Eight power transistors in a row, at up to 850 V, must pass their heat to an earthed heat sink, about 11 W each in the battery converter by estimate, through one insulating part that serves the whole row. From the line of their M3 screws, which are 20 mm apart, each package is 16 mm wide and reaches 6.2 mm to one side and 14.8 mm to the other, where its leads bend up at 19 mm; its metal back ends at least 0.5 mm inside that outline, and the path from it round the part's outer edge to the sink must be 7 mm. The part lies in a pocket 1 mm deep, milled to its outline with 0.2 mm of play all round, the sink is bored out round each screw, 10 mm wide and 4 mm deep from its face, to keep it away from the part's holes, the screws may wear sleeves of 3.5 mm, a facing row allows at most 25 mm on the leads' side, and 180,000 are needed a year.

Heat must cross easily and voltage not at all, which suits alumina. Of the 336 mm² under a 16 × 21 mm package, the bore round the screw takes 79 mm². Through 2 mm over the other 257 mm² the resistance is 0.002 / (24 × 0.000257) = 0.32 K/W, so 11 W cost about 3.6 K. Firing strays by about 1 %, far more than the pocket's play, so the plate is fired first, its outline and holes are then cut by laser, and it is ground flat for a thin film of paste.

Half its thickness sits in the pocket, which locates it, and the other 1 mm stands proud and lengthens the path to the sink. The edge is 12 mm from the screws on the side away from the leads: 5.8 mm past the package, 1 mm of edge and 0.5 mm to the metal back make 7.3 mm. At the ends, 14 mm from the last screw gives 7.5 mm. On the leads' side it runs to 24 mm, so that it lies under the bent leads and past them.

That makes 168 × 36 mm. The eight holes are 4 mm, for the 3.5 mm sleeves. Corners of 6 mm radius let a 12 mm cutter mill the pocket.

The model, in FreeCAD:

```python
"""Ceramic pad. The origin is the middle of its underside; the screws lie on y = -6, and the leads toward +y."""

import FreeCAD as App
import Part
from FreeCAD import Vector


def row(middle, pitch, count):
    return [middle + pitch * (k - (count - 1) / 2) for k in range(count)]


PAD_T = 2
PAD_R = 6
PAD_HOLE_D = 4
PAD_END, PAD_TOP, PAD_W = 14, 12, 36  # from the last screw to the pad's end; from the screws to its edge away from the leads

pad_holes = [(x, PAD_TOP - PAD_W / 2) for x in row(0, 20, 8)]
pad_length = pad_holes[-1][0] - pad_holes[0][0] + 2 * PAD_END

# both faces get heat-conducting paste
pad = Part.makeBox(pad_length, PAD_W, PAD_T, Vector(-pad_length / 2, -PAD_W / 2, 0))
pad = pad.makeFillet(PAD_R, [e for e in pad.Edges if e.BoundBox.ZLength > PAD_T / 2])
pad = pad.cut([Part.makeCylinder(PAD_HOLE_D / 2, PAD_T + 2, Vector(x, y, -1)) for x, y in pad_holes])

result = pad
Part.show(result)
```
